Where a robot's arm tube meets a joint, ten screw heads lie open to dust and splashes, and we need a cover for them. The tube is Ø87 and stands on the joint's round face, which is Ø116. Measured from that face, the heads reach 4 mm up and 52.5 mm out from the tube's axis, and the tube has a groove 3 mm wide and 0.5 mm deep between 27 and 30 mm. A fitter must be able to push the cover at least 60 mm back along the tube by hand to reach the screws, then return it, without tools or loose fasteners. It carries no load. We need 2,000 a year.

The cover has to grip, let go and grip again, so it is one piece of EPDM rubber, which stands up to splashed water. Its free bore is Ø85.2 on the Ø87 tube, a stretch of about 2%. At the top a lip 3 mm high and Ø84.2 drops into the groove and tells the fitter that the collar is home.

The foot is Ø116.2, to meet the joint's edge, and the outside curves in to Ø94 at 30 mm. Inside, the radius is about 55 mm beside the screw heads, which leaves over 2 mm of air. The skirt is 3 mm thick at its foot, measured radially, and thickens toward the neck, where it grips.

Inside and outside both narrow toward the top, so the piece can be compression moulded over a plain core that draws out of the wide end.

CAD program (OpenSCAD, mm):

```openscad
// Collar.

$fn = 192;

UPPER_TUBE = 87;
COLLAR = [[58, 0], [58, 3], [56, 12], [50.5, 20.5], [47, 30]]; // radius, height
COLLAR_WALL = 3;
COLLAR_GRIP = 0.9;
COLLAR_LIP = [3, 0.5]; // the lip lies in a groove of the tube
ARC_STEPS = 24;

foot = COLLAR[0];
knee = COLLAR[1];
belly = COLLAR[2];
waist = COLLAR[3];
neck = COLLAR[4];
tube = UPPER_TUBE / 2 - COLLAR_GRIP;
inside = [for (i = [0:3]) [COLLAR[i][0] - COLLAR_WALL, COLLAR[i][1] - COLLAR[i][1] / 20]];
grip = tube - COLLAR_LIP[1];
lip = neck[1] - COLLAR_LIP[0];

// points from a to b, the short way around centre c
function arc(c, a, b) =
    let (
        r = norm(a - c),
        start = atan2(a[1] - c[1], a[0] - c[0]),
        end = atan2(b[1] - c[1], b[0] - c[0]),
        turn = (end - start + 540) % 360 - 180
    )
    [for (i = [0:ARC_STEPS])
        let (t = start + turn * i / ARC_STEPS)
        c + r * [cos(t), sin(t)]];

// arc from a through b to c
function three_point_arc(a, b, c) =
    let (
        u = b - a,
        v = c - a,
        d = 2 * (u[0] * v[1] - u[1] * v[0]),
        centre = a + [v[1] * (u * u) - u[1] * (v * v),
                      u[0] * (v * v) - v[0] * (u * u)] / d
    )
    arc(centre, a, c);

// arc of radius r from a to b, its centre on the right
function radius_arc(a, b, r) =
    let (
        d = b - a,
        half = norm(d) / 2,
        centre = (a + b) / 2 + [d[1], -d[0]] / norm(d) * sqrt(r * r - half * half)
    )
    arc(centre, a, b);

module profile() {
    waist_to_neck = radius_arc(waist, neck, 25);
    polygon(concat(
        [[inside[0][0] + 0.1, 0], [foot[0] + 0.1, 0]],
        three_point_arc(knee, belly, waist),
        [for (i = [1:ARC_STEPS - 1]) waist_to_neck[i]],
        [neck, [grip, neck[1]], [grip, lip], [tube, lip], [tube + 0.1, lip - 2]],
        three_point_arc(inside[3], inside[2], inside[1])
    ));
}

rotate_extrude() profile();
```
